Two equal pulleys, 117.5 mm apart, pass a robot's wrist drive from motor to reducer over a round-tooth belt of 5 mm pitch, 6 mm wide, with 65 teeth. Each sits on an 8 mm shaft with a 2 × 2 × 8 mm key to DIN 6885. Measured from the motor's mounting face, the belt runs from 8 to 14 mm, both shafts end at 15.5 mm, and there is room from 6.5 to 17 mm. Both shafts point the same way. The peak torque is 0.8 N m in both directions, at up to 5200 rpm. The belt must not wander off, yet a fitter has to slip it on at a customer's site. 1,500 robots a year take 3,000 pulleys.

The centre distance and belt settle the teeth: (65 − 2 × 117.5 / 5) = 18 on each pulley, a pitch diameter of 28.6 mm.

Each pulley has only one rim, 32 mm across and 1.2 mm thick. The second pulley is mounted turned over, so the two rims end up on opposite sides of the belt and trap it between them. The fitter slips the belt over the first pulley's open side and then pushes the second pulley into its loop. The open side also lets a cutter run out of the grooves. The width is 9 mm, which gives the 6 mm belt 0.3 mm to the rim. The grooves are milled right down to the rim, 7.8 mm long: if they stopped 0.2 mm short of it, the belt's teeth would have only 0.1 mm before they rode up on that step.

6061 aluminium is enough: at 0.8 N m the key presses with 0.8 / 0.004 = 200 N on about 5 mm², some 40 MPa. It also keeps the inertia low. The blank is turned, its grooves milled and its keyway broached. An M3 set screw opposite the key enters through the bottom of a groove and ends below it, clear of the belt.

The model, in build123d:

```python
"""A5 pulley, the wrist drive's. z = 0 is the rim's outer face: 6.5 mm from the motor's mounting face on the first pulley, 15.5 mm on the second, which is turned over."""

import math
from collections import namedtuple
from build123d import *

LEAD_IN = 0.6
SLIP = 0.03
PITCH = {3: 0.5, 4: 0.7, 5: 0.8, 6: 1, 8: 1.25, 10: 1.5}
Servo = namedtuple("Servo", "side length cap_d cap_l flange pilot square screw shaft shaft_l key")
Key = namedtuple("Key", "side length sunk middle")  # DIN 6885 A
LARGE_KEY, SMALL_KEY = Key(6, 20, 3.5, 16), Key(2, 8, 1.2, 11)
WRIST_MOTOR = Servo(40, 72, 34, 12, 4, 30, 32.5, 3, 8, 15.5, SMALL_KEY)
BELT_PITCH = 5
BELT_LAND = 0.57
PULLEY_TEETH = 18
PULLEY_WIDE = 9
PULLEY_RIM = (32, 1.2)
GROOVE_R = 1.6
GROOVE_DEEP = 2.2
PULLEY_R = PULLEY_TEETH * BELT_PITCH / (2 * math.pi)
WAY = {"+X": Vector(1, 0, 0), "-X": Vector(-1, 0, 0), "+Y": Vector(0, 1, 0), "-Y": Vector(0, -1, 0), "+Z": Vector(0, 0, 1), "-Z": Vector(0, 0, -1)}


def seat(at, way="+Z", across=None):
    """A place whose z points along way."""
    z = WAY[way] if isinstance(way, str) else Vector(way).normalized()
    x = WAY[across] if across else WAY["+Y"] if abs(z.X) > 0.9 else WAY["+X"]
    return Plane(at, x_dir=x - z * x.dot(z), z_dir=z).location


def outline(points, blend=0):
    """A polygon; a third number on a point rounds that corner."""
    flat = [tuple(p[:2]) for p in points]
    turn = sum(a[0] * b[1] - a[1] * b[0] for a, b in zip(flat, flat[1:] + flat[:1]))
    with BuildSketch() as shape:
        Polygon(*(flat if turn > 0 else flat[::-1]), align=None)
        for p in points:
            if radius := p[2] if len(p) > 2 else blend:
                fillet(shape.vertices().sort_by_distance((*p[:2], 0))[0], radius)
    return shape.sketch


def oblong(u0, u1, v0, v1, blend=0):
    return outline([(u0, v0), (u1, v0), (u1, v1), (u0, v1)], blend)


def disc(d, u=0, v=0):
    with BuildSketch() as shape:
        with Locations((u, v)):
            Circle(d / 2)
    return shape.sketch


def turned(profile, place=Location()):
    """A profile of (r, z) revolved about the z of place."""
    with BuildPart() as solid:
        revolve(Plane.XZ * outline(profile), Axis.Z)
    return solid.part.solid().moved(place)


def band(bore, d, z0, z1, place=Location()):
    return turned([(bore / 2, z0), (d / 2, z0), (d / 2, z1), (bore / 2, z1)], place)


def cutter(cut):
    """The room that one machined feature takes, with its mouth at the origin."""
    if cut.kind == "face":
        wide, high, corner = cut.size if isinstance(cut.size, tuple) else (0, 0, 0)
        with BuildPart() as room:
            extrude(oblong(-wide / 2, wide / 2, -high / 2, high / 2, corner) if wide else disc(cut.size), cut.depth)
        return room.part.solid()
    if cut.kind == "track":
        return band(*cut.size, 0, cut.depth)
    r, end = cut.size / 2, -cut.depth
    if cut.kind == "seat":
        return turned([(0, 0.5), (r + LEAD_IN + 0.5, 0.5), (r, -LEAD_IN), (r, end), (0, end)])
    if cut.kind == "bore":
        return band(0, cut.size, end, 0.5)
    steps = [(0, 0.5), (r, 0.5), (r, end)]
    if cut.kind == "tap":
        pitch = cut.pitch or PITCH[cut.size]
        r, end = r - pitch / 2, end - 2 * pitch
        steps += [(r, -cut.depth), (r, end)]
    return turned([*steps, (0, end - r * math.tan(math.radians(20)))])


def machine(cuts):
    """Takes a table of machined features out of the piece being built."""
    rooms = [(cutter(cut), cut) for cut in cuts.values()]
    if rooms:
        add([room.moved(seat(at, cut.way)) for room, cut in rooms for at in cut.spots], mode=Mode.SUBTRACT, clean=False)


def round_piece(profile, cuts=None):
    with BuildPart() as piece:
        revolve(Plane.XZ * outline(profile), Axis.Z)
        machine(cuts or {})
    return piece.part


KEYWAY_TO = {LARGE_KEY: 12.3, SMALL_KEY: 5}  # DIN 6885, from the axis


def sleeve_profile(bore, steps, edge=LEAD_IN):
    """A tube with its ends chamfered. steps: (diameter, from z, to z)."""
    (first, z0, _), (last, _, z1) = steps[0], steps[-1]
    outside = [(d / 2, z) for d, *ends in steps for z in ends][1:-1]
    return [(bore / 2 + edge, z0), (first / 2 - edge, z0), (first / 2, z0 + edge), *outside, (last / 2, z1 - edge), (last / 2 - edge, z1),
            (bore / 2 + edge, z1), (bore / 2, z1 - edge), (bore / 2, z0 + edge)]


PULLEY_TIP, PULLEY_FLOOR = PULLEY_R - BELT_LAND, PULLEY_RIM[1]  # the grooves reach the rim, with no step under the belt's teeth
PULLEY_SET_SCREW = seat((-(WRIST_MOTOR.shaft - SLIP) / 2, 0, 5), "-X")  # where its tip meets the shaft
PULLEY_PROFILE = sleeve_profile(WRIST_MOTOR.shaft, [(PULLEY_RIM[0], 0, PULLEY_RIM[1]), (2 * PULLEY_TIP, PULLEY_RIM[1], PULLEY_WIDE)], 0.3)

with BuildPart() as pulley:
    add(round_piece(PULLEY_PROFILE))
    with BuildSketch(Plane.XY.offset(PULLEY_FLOOR)):
        with PolarLocations(PULLEY_TIP, PULLEY_TEETH):
            SlotOverall(2 * GROOVE_DEEP, 2 * GROOVE_R)
    extrude(amount=PULLEY_WIDE, mode=Mode.SUBTRACT)
    extrude(oblong(0, KEYWAY_TO[SMALL_KEY], -SMALL_KEY.side / 2, SMALL_KEY.side / 2), PULLEY_WIDE, mode=Mode.SUBTRACT)
    add(band(0, 3, -1, PULLEY_TIP, PULLEY_SET_SCREW), mode=Mode.SUBTRACT)

result = pulley.part
```
